Close the belt chamber on the side of a robot's forearm. Two pulleys, 610 mm apart, run inside an aluminium casting. The chamber's rim is milled flat and follows the belt: straight sides and half-round ends about the pulley axes, 67 mm radius inside and 81 outside. The rim may be tapped anywhere, up to 11 mm deep.

The screw head on one pulley comes within 1.7 mm of the rim's plane and turns with the pulley. A fitter may lean on the cover with 500 N while the belt runs, and it must not touch. It keeps fingers, dust and weld spatter off the belt, and comes off for belt changes. The arm carries it far from the shoulder, so weight matters. Volume: 200 a year.

A flat plate is enough, as everything inside stays below the rim. Its outline follows the rim at 80 mm radius, 770 x 160 mm overall, 1 mm inside the casting's edge.

The 1.7 mm gap rules out a thin plate. Taken as simply supported over the 134 mm opening, a 4 mm aluminium plate gives about 0.4 mm under 500 N. A 2 mm plate would give eight times that and touch the screw head. A 3 mm plate would give about 0.9 mm and still clear it by 0.8 mm, with 0.3 kg less to carry; for that weight, 4 mm leaves 1.3 mm. In 4 mm aluminium the cover weighs about 1.3 kg; steel of the same thickness would weigh nearly three times as much.

Twelve M4 screws hold it: five along each straight side, 152.5 mm apart, and one at each end. They lie on a line 73 mm from the pulley axes, near the middle of the rim. Their 4.5 mm holes allow for the spread of the tapped ones. Laser cutting makes outline and holes in one go without a tool, and powder coating finishes it.

The part in CadQuery (millimetres):

```python
"""Belt cover."""

import cadquery as cq

CLEAR = {3: 3.4, 4: 4.5, 5: 5.5, 6: 6.6, 8: 9, 10: 11, 12: 13.5, 16: 17.5}
BELT_PITCH = 5
BELT_TEETH = 300
PULLEY_TEETH = 56
BELT_CENTRES = (BELT_TEETH - PULLEY_TEETH) * BELT_PITCH / 2
COVER_H = 160
COVER_T = 4

COVER_SCREWS = [(BELT_CENTRES * k / 4, s * (COVER_H / 2 - 7)) for k in range(-2, 3) for s in (-1, 1)] + [(s * (BELT_CENTRES / 2 + COVER_H / 2 - 7), 0) for s in (-1, 1)]

result = (
    cq.Workplane("XY")
    .slot2D(BELT_CENTRES + COVER_H, COVER_H)
    .extrude(COVER_T)
    .pushPoints(COVER_SCREWS)
    .circle(CLEAR[4] / 2)
    .cutThruAll()
)
```
